Two of these carry each sliding jaw of a gripper, one on either side, 3,600 a year, in a greased channel that may see coolant. Measured from the jaw's middle plane, the aluminium wall is at 14 mm and has a groove 13.6 mm high with its back at 16.2; along the arm the room runs from 24 to 77.5 mm from the gripper's axis, and two M6 screws come through the wall at 39.2 and 55.4 mm, at mid-height, reaching 6.4 mm past the groove's back. The steel jaw has matching flanks at 30° and its groove's bottom at 8.85 mm; over at least 38 mm of contact the pair takes 3,300 N along the gripper's axis, 171 Nm in the plane of travel, or 1,257 N sideways with 151 Nm about the line of travel.

The load is a slow, heavy slide on a short length, so the rail is hardened 420, which also resists coolant. It is milled from flat bar, tapped, hardened, then ground on its back, lands and flanks.

Its section is a trapezoid 7.2 mm thick, from lands 13.56 mm apart to a tip 7.8 mm high, 0.15 mm short of the jaw's groove. The moment in the plane of travel makes a couple of 171,000 / (2/3 × 38.3) = 6.7 kN. Shared by two flanks, each 4.8 mm deep over half the contact, that is 36 MPa on average. The sideways load bears hardest on one flank, whose force passes 12.5 mm from the middle between the rails: 151,000 / (2 × 12.5) + 1,257 = 7.3 kN over 5.54 × 38.3 mm, or 34 MPa.

The lands sit in the wall's groove and carry the vertical load, so the screws need not work in shear. The 30° flanks also press the rail towards its seat.

It fills the full 53.5 mm of arm. Two M6 threads go right through, and the section is the same above and below the middle, so one piece fits either side.

The part in CadQuery (millimetres):

```python
"""Guide rail. Its back lies on y = 0; it runs outward along x."""

import math
import cadquery as cq

ARM_TIP = 77.5
CHANNEL_W = 28
RAIL_H = 13.6
RAIL_BACK = 16.2
RAIL_TIP = 9
RAIL_FLANK = 30
RAIL_START = 24
RAIL_FIT = 0.04
RAIL_CHAMFER = 0.4
RAIL_SCREWS = (39.2, 55.4)
RAIL_THREAD = (6, 1, 10)  # size, pitch, depth


def tan(angle):
    return math.tan(math.radians(angle))


def rail_half_height(y):
    """Half the height of the rail's trapezoid at y from the arm's middle."""
    return RAIL_H / 2 - (CHANNEL_W / 2 - y) * tan(RAIL_FLANK)


def rail_section():
    """The rail seen from its end: the back lies on the first axis' zero, the tip points along it."""
    half, seat, thick = (RAIL_H - RAIL_FIT) / 2, RAIL_BACK - CHANNEL_W / 2 + RAIL_FIT / 2 / tan(RAIL_FLANK), RAIL_BACK - RAIL_TIP
    tip = rail_half_height(RAIL_TIP)
    return [(0, -half), (seat, -half), (thick, -tip), (thick, tip), (seat, half), (0, half)]


RAIL_L = ARM_TIP - RAIL_START
RAIL_HOLES = [x - RAIL_START for x in RAIL_SCREWS]

rail = (
    cq.Workplane("YZ")
    .polyline(rail_section())
    .close()
    .extrude(RAIL_L)
    .faces("|X")
    .edges()
    .chamfer(RAIL_CHAMFER)
    .copyWorkplane(cq.Workplane("XZ"))
    .pushPoints([(x, 0) for x in RAIL_HOLES])
    .hole(RAIL_THREAD[0], RAIL_THREAD[2])
)

result = rail
```
